Please design the hollow rod of a small electric cylinder. Lengths run from its rear end, which jams against a ball nut's nose.

At the rear it screws into a piston: M16 x 1, threaded to 12 mm, then a plain 16 mm bore to 23.5 mm. At 123 mm a screwed-in rod end seats on its front face, with an M12 x 1 tail 15 mm long. Outside, the rod slides in a 16 H7 bronze bush and a rubber seal, in dust and oil mist. Inside, a 10 mm ball screw enters up to 77 mm, with a 10.92 mm plastic ring near its tip that needs a smooth bore.

Thrust is 1,360 N either way. With the rod out, a 20 N side force acts 102 mm ahead of the bush. Speed is 100 mm/s, and 800 are needed a year.

The screw has to disappear inside, so the rod starts as thick 304 tube. It is reamed first and then turned and ground true to its bore, because ring and bush both rely on that.

The bore is 11 H7: 0.5 mm clear of the screw, 0.08 mm over the ring, and also the tapping size for M12 x 1. The front thread therefore needs no second bore; it is tapped 18 mm deep for the 15 mm tail.

Outside, the rod is ground to 15.9 mm to leave room for hard chrome and running play in the bush. The chrome resists the seal and scraped dust, and the threads are masked from it.

The rear has 17 mm of M16 x 1. Its root is the weakest section: π/4 x (14.8² - 11²) = 77 mm², or 18 MPa at full thrust. The side force adds 2,040 N mm / 304 mm³ = 7 MPa at the bush.

The model, in FreeCAD:

```python
"""Rod."""

import FreeCAD as App
import Part
from FreeCAD import Vector

OVERTRAVEL = 1
BREAK = 0.3
BLOCK_LENGTH = 20
SPIGOT_LENGTH = 8
BUMPER_THICK = 4
NUT_LENGTH = 20
NUT_THREAD = 16
NUT_NOSE = 8
REAR_STOP_X = BLOCK_LENGTH + SPIGOT_LENGTH + BUMPER_THICK
PISTON_X = REAR_STOP_X + OVERTRAVEL
ROD_X = PISTON_X + NUT_LENGTH + NUT_NOSE
ROD_END_X = 184
ROD_SIZE, ROD_BORE, ROD_THREAD_LENGTH, THREAD_CHAMFER = 16, 11, 17, 0.7  # bore, reamed H7 for the wear ring, and thread
ROD_D, ROD_LENGTH = ROD_SIZE - 0.1, ROD_END_X - ROD_X  # as ground: the chrome adds 0.04
TAIL_THREAD = 12
TAIL_TAP = 18


def half_section(*corners):
    """The face to revolve about z, from (diameter, z) corners."""
    points = [Vector(d / 2, 0, z) for d, z in corners]
    return Part.Face(Part.makePolygon(points + points[:1]))


rod = half_section((ROD_BORE, 0), (NUT_THREAD - 2 * THREAD_CHAMFER, 0), (NUT_THREAD, THREAD_CHAMFER), (NUT_THREAD, ROD_THREAD_LENGTH), (ROD_D, ROD_THREAD_LENGTH),
                   (ROD_D, ROD_LENGTH - BREAK), (ROD_D - 2 * BREAK, ROD_LENGTH), (ROD_BORE, ROD_LENGTH)).revolve(Vector(0, 0, 0), Vector(0, 0, 1), 360)
rod = rod.cut(Part.makeCylinder(TAIL_THREAD / 2, TAIL_TAP, Vector(0, 0, ROD_LENGTH - TAIL_TAP)))

result = rod
Part.show(result)
```
